- Hangs a hydraulic motor under the fixed stem of a grab's rotator, feeds it oil, and keeps the swivel sleeve from dropping.
- Datum: the motor's mounting face, on the stem's axis.
- Stem: 130 mm across, its end 20 mm above the datum, with four M12 threads and two 12 mm dowels at radius 46 mm, and two oilways at radius 40 mm.
- Sleeve: 200 mm outside, turns round the stem; its lower face is 24 mm above the datum.
- Motor: 36 kg, four M16 studs on a 200 mm circle, two 12 mm oilways at radius 40 mm, sealed by 16 × 3 mm O-rings; a hole and a slot for the two dowels, which run on 15 mm below the datum.
- Surrounding barrel: 268 mm bore, turning.
- Torque: 1.94 kN·m at peak. Oil: 18 MPa.
- Yearly need: 40.

The plate mostly resists torque. If the two dowels took all 1.94 kN·m, 65 mm apart, each would carry 30 kN. Over 20 mm of plate that is 124 MPa on the hole's wall, which S355 bears.

It is a turned disc, 232 mm across. That covers the sleeve's lower face and leaves 18 mm to the barrel all round. A 4 mm recess fits over the stem's end, so the rim rises to the sleeve and keeps it in place.

The holes for the motor's studs are threaded through the full 24 mm. The four M12 heads are sunk 12.5 mm from below, so the motor can sit flat; 7.5 mm of steel remains under each. Two 12 mm oilways pass straight through, with O-ring seats 2.35 mm deep on both faces. The dowel holes are reamed through plate and stem together, so the two stay a pair.

CAD program (FreeCAD, mm):

```python
"""Motor plate. Caps the stem, keeps the sleeve on it, and carries the motor under z = 0."""

import FreeCAD as App
import Part
from FreeCAD import Vector
from math import cos, radians, sin

M16 = 16
LEAD_IN = 1  # chamfer on the disc's two rims and at the recess's mouth


def polar(radius, angle):
    return radius * cos(radians(angle)), radius * sin(radians(angle))


OILWAY_D = 12
O_RING_DEPTH = 2.35
STEM_D = 130
OILWAY_R = 40
MOTOR_PORTS = (0, 90)
MOTOR_PLATE_D, MOTOR_PLATE_T, MOTOR_PLATE_SEAT = 232, 24, 4
PLATE_SCREWS = [polar(46, a) for a in (45, 135, 225, 315)]
PLATE_DOWELS = [polar(46, a) for a in (180, 270)]
PLATE_DOWEL = (12, 50)
MOTOR_OILWAYS, FACE_SEAL_D = [polar(OILWAY_R, a) for a in MOTOR_PORTS], 22
MOTOR_STUDS = [polar(100, a) for a in (45, 135, 225, 315)]  # holes of the ISO 3019-2 four-hole flange, size 160
JIG_HOLE = 8
MOTOR_PLATE_JIG = [polar(100, turn) for turn in (0, 120, 240)]


def step(d, z0, z1):
    """A turned step about Z."""
    return Part.makeCylinder(d / 2, abs(z1 - z0), Vector(0, 0, min(z0, z1)))


def rims(part, d, *heights):
    """The round edges of that diameter, at those heights or at any."""
    return [edge for edge in part.Edges
            if isinstance(edge.Curve, Part.Circle) and abs(2 * edge.Curve.Radius - d) < 0.001
            and (not heights or any(abs(edge.Curve.Center.z - z) < 0.001 for z in heights))]


def sunk(d, places, z0, z1):
    """Cutters for holes with a flat floor."""
    return [step(d, z0, z1).translated(Vector(x, y, 0)) for x, y in places]


def through(d, places):
    """Cutters for holes right through the plate."""
    return sunk(d, places, -1, MOTOR_PLATE_T + 1)


floor = MOTOR_PLATE_T - MOTOR_PLATE_SEAT
part = step(MOTOR_PLATE_D, 0, MOTOR_PLATE_T)
part = part.cut(step(STEM_D, floor, MOTOR_PLATE_T))
part = part.makeChamfer(LEAD_IN, rims(part, MOTOR_PLATE_D) + rims(part, STEM_D, MOTOR_PLATE_T))

holes = through(M16, MOTOR_STUDS)
holes += through(PLATE_DOWEL[0], PLATE_DOWELS)
holes += through(13.5, PLATE_SCREWS)
holes += through(OILWAY_D, MOTOR_OILWAYS)
holes += through(JIG_HOLE, MOTOR_PLATE_JIG)
part = part.cut(holes)

# screw heads from below, face seals on both faces
pockets = sunk(20, PLATE_SCREWS, 0, 12.5)
pockets += sunk(FACE_SEAL_D, MOTOR_OILWAYS, 0, O_RING_DEPTH)
pockets += sunk(FACE_SEAL_D, MOTOR_OILWAYS, floor - O_RING_DEPTH, floor)
part = part.cut(pockets)

result = part
Part.show(result)
```
